Our meter's mains supply has a small flyback transformer. This part carries its three windings, locates its core and holds its pins on the circuit board.

Datum: the coil's centre, 8 mm above the board, with the coil's axis parallel to the board.

- Core: two ferrite E pieces, pushed in from both ends. Middle legs 5.7 x 5.7 mm; outer legs' inner faces 14.4 mm apart; 14.4 mm between the two backs. The core's underside is 3.1 mm below the axis.
- Windings: one over another, 11 mm long, 1.8 mm total build.
- Pins: six, 1 mm in diameter and 6 mm long, 3.5 mm of it below the board's top face. Positions along and across the axis: mains (−10,1), (−10,9); logic (10,−9), (10,−5); isolated output (10,5), (10,9).

The mains winding runs from a 537 V rail. The pins are soldered after fitting. Volume: 50,000 a year.

Thin walls and six accurate pin holes at 50,000 a year suit injection moulding. Glass-filled PBT V0 insulates, and stays stiff enough to hold the pins while they are soldered.

The core sets most sizes. A 6.2 mm square bore takes the 5.7 mm legs, and the 8 mm tube round it leaves 0.9 mm of wall. The flanges are 13.6 mm square, 0.4 mm clear of each outer leg. The coil former is 13.8 mm long, 0.3 mm clear of the core's back at each end.

Between the 1 mm flanges there is 11.8 mm for windings 11 mm long. The flanges stand 2.8 mm above the tube, against 1.8 mm of build.

Two rails, 4.2 mm high, stand on the board and pass under the core with 0.7 mm to spare. Their pin holes are 0.95 mm, a 0.05 mm press fit, and 2.5 mm deep.

Two slides form the winding space, and the lower one also cores the pin holes and the grooves under the rails.

The windings' ends are wrapped and soldered on the pins just under the rails. Rails that lay flat on the board would leave 0 mm for that, so each has a groove across its underside at every pin, 2.5 mm wide and 1 mm high, which also lets the wire in from the winding. In rails 3.2 mm high the grooves would leave the pins only 1.5 mm of grip; at 4.2 mm they keep 2.5 mm, and the holes end 3.5 mm above the board.

The pins' designer is asked for pins 7 mm long: 2.5 mm in the rail, 1 mm in the groove and 3.5 mm below the board's top face. The brief's 6 mm pins would be 1 mm short.

The model, in FreeCAD:

```python
"""Supply bobbin. Along z, with the board toward -y."""

import math

import FreeCAD as App
import Part
from FreeCAD import Vector

SIDES = (-1, 1)
RIB_DRAFT = 0.5
BOBBIN_BORE, BOBBIN_TUBE, BOBBIN_FLANGE, BOBBIN_HALF, BOBBIN_WALL = 6.2, 8, 13.6, 6.9, 1
BOBBIN_AXIS, RAIL, PIN_D, PIN_L, PIN_GRIP = 8, (22, 4.2, 12), 1, 7, 2.5  # height over the board; a pin rail's length, height and reach
PIN_GROOVE = (2.5, 1)  # width and height of the room for a winding's end, wrapped on its pin under the rail
TRANSFORMER_PINS = [(-10, 9), (-10, 1), *[(10, v) for v in (-9, -5, 5, 9)]]


def span(x0, x1, y0, y1, z, r=0):
    """A rectangle by its edges."""
    if not r:
        corners = [Vector(x0, y0, z), Vector(x1, y0, z), Vector(x1, y1, z), Vector(x0, y1, z)]
        return Part.makePolygon(corners + corners[:1])
    k = r * (1 - math.sqrt(0.5))
    curves = [
        Part.LineSegment(Vector(x0 + r, y0, z), Vector(x1 - r, y0, z)),
        Part.Arc(Vector(x1 - r, y0, z), Vector(x1 - k, y0 + k, z), Vector(x1, y0 + r, z)),
        Part.LineSegment(Vector(x1, y0 + r, z), Vector(x1, y1 - r, z)),
        Part.Arc(Vector(x1, y1 - r, z), Vector(x1 - k, y1 - k, z), Vector(x1 - r, y1, z)),
        Part.LineSegment(Vector(x1 - r, y1, z), Vector(x0 + r, y1, z)),
        Part.Arc(Vector(x0 + r, y1, z), Vector(x0 + k, y1 - k, z), Vector(x0, y1 - r, z)),
        Part.LineSegment(Vector(x0, y1 - r, z), Vector(x0, y0 + r, z)),
        Part.Arc(Vector(x0, y0 + r, z), Vector(x0 + k, y0 + k, z), Vector(x0 + r, y0, z)),
    ]
    return Part.Wire([c.toShape() for c in curves])


def pad(x0, x1, y0, y1, z0, z1, r=0, taper=RIB_DRAFT):
    """A drafted pad or pocket."""
    inset = abs(z1 - z0) * math.tan(math.radians(taper))
    start = span(x0, x1, y0, y1, z0, r)
    end = span(x0 + inset, x1 - inset, y0 + inset, y1 - inset, z1, r - inset if r else 0)
    return Part.makeLoft([start, end], True, True)


def bobbin_pin_holes(length):
    return [
        Part.makeCylinder((PIN_D - 0.05) / 2, length, Vector(x, PIN_GROOVE[1] + PIN_GRIP - BOBBIN_AXIS, z), Vector(0, -1, 0))
        for z, x in TRANSFORMER_PINS
    ]


def rail_grooves():
    """Across the rails' undersides at the pins, from the windings outward; they open toward the board."""
    top, foot = PIN_GROOVE[1] - BOBBIN_AXIS, -BOBBIN_AXIS - 1
    inner = PIN_GROOVE[0] / 2
    outer = inner + (top - foot) * math.tan(math.radians(RIB_DRAFT))
    grooves = []
    for z, x in TRANSFORMER_PINS:
        profile = Part.makePolygon([
            Vector(x - inner, top, 0),
            Vector(x - outer, foot, 0),
            Vector(x + outer, foot, 0),
            Vector(x + inner, top, 0),
            Vector(x - inner, top, 0),
        ])
        grooves.append(Part.Face(profile).extrude(Vector(0, 0, 2 * z)))
    return grooves


def bobbin_room(side):
    """The upper or lower half of the room between the flanges, which opens outward."""
    inner, far = BOBBIN_HALF - BOBBIN_WALL, 2 * RAIL[0]
    outer = inner + far * math.tan(math.radians(RIB_DRAFT))
    profile = Part.makePolygon([
        Vector(-far, 0, -inner),
        Vector(-far, side * far, -outer),
        Vector(-far, side * far, outer),
        Vector(-far, 0, inner),
        Vector(-far, 0, -inner),
    ])
    room = Part.Face(profile).extrude(Vector(2 * far, 0, 0))
    t = BOBBIN_TUBE / 2
    tube = Part.Face(span(-t, t, -t, t, -BOBBIN_HALF, 1)).extrude(Vector(0, 0, 2 * BOBBIN_HALF))
    room = room.cut(tube)
    roots = [e for e in room.Edges if 1 < abs(e.CenterOfMass.y) < BOBBIN_TUBE and abs(e.CenterOfMass.z) > 1]
    return room.makeFillet(0.4, roots)


half = BOBBIN_FLANGE / 2
bobbin = pad(-half, half, -half, half, 0, BOBBIN_HALF, r=1)
bobbin = bobbin.fuse(
    pad(-RAIL[0] / 2, RAIL[0] / 2, -BOBBIN_AXIS, RAIL[1] - BOBBIN_AXIS, BOBBIN_HALF - BOBBIN_WALL, RAIL[2])
)
bore = BOBBIN_BORE / 2
bobbin = bobbin.cut(pad(-bore, bore, -bore, bore, 0, BOBBIN_HALF, taper=-RIB_DRAFT))
bobbin = bobbin.fuse(bobbin.mirror(Vector(0, 0, 0), Vector(0, 0, 1))).removeSplitter()
for s in SIDES:
    bobbin = bobbin.cut(bobbin_room(s))
for room in rail_grooves() + bobbin_pin_holes(PIN_L):
    bobbin = bobbin.cut(room)

result = bobbin.removeSplitter()
Part.show(result)
```
